Please design the support that carries a vehicle's removable upper frame above its welded chassis. Eight stand between the two, and we build 200 vehicles a year, so 1600 are needed.

Datum is the top of the 8 mm steel floor plate, on the support's own axis. The upper frame's deck, 5 mm steel, has its underside at 179 mm and a 12 mm hole on the axis. The deck must come off upwards, with tools from above only. Dowels elsewhere locate it sideways.

Allow 1 kN downwards on each support. When the vehicle is hoisted by its upper frame, the chassis hangs from the supports, with up to 1 kN upwards on each. Indoor use, dry.

A 1 kN load is tiny for any steel section 179 mm tall, so the screw decides the size. The deck's 12 mm hole suits an M10 screw with room to spare, as the dowels do the locating. A 30 mm square bar leaves 10 mm of steel on each side of that thread and gives a broad foot to weld to the floor plate.

I saw it from S235 bar, which welds readily, and tap the top end M10, 18 mm deep. A 20 mm screw through the 5 mm deck and a 2 mm washer engages 13 mm. A tube would need a threaded plug welded in, which is one more piece and one more weld, 1600 times a year.

In compression the bar sees about 1 MPa.

CAD program (FreeCAD, mm):

```python
"""Pillar."""

import FreeCAD as App
import Part
from FreeCAD import Vector

HEM = 28
SKIN = 2
SLOT_HIGH = 217
PLATE = 8
BAR = 30
BASE_Z = HEM + SKIN
FLOOR = BASE_Z + PLATE
DECK_Z = SLOT_HIGH
PITCH = {3: 0.5, 4: 0.7, 5: 0.8, 6: 1, 8: 1.25, 10: 1.5, 12: 1.75}
UP = Vector(0, 0, 1)


def holes(shape, way, points, d, depth):
    """Holes into the face that looks along way."""
    for point in points:
        shape = shape.cut(Part.makeCylinder(d / 2, depth, point, -way))
    return shape


def tapped(shape, way, points, d, depth):
    """Blind threads, drilled three pitches deeper."""
    shape = holes(shape, way, points, d, depth)
    return holes(shape, way, points, round(d - PITCH[d], 1), depth + 3 * PITCH[d])


pillar = Part.makeBox(BAR, BAR, DECK_Z - FLOOR, Vector(-BAR / 2, -BAR / 2, 0))
pillar = tapped(pillar, UP, [Vector(0, 0, DECK_Z - FLOOR)], 10, 18)

result = pillar
Part.show(result)
```
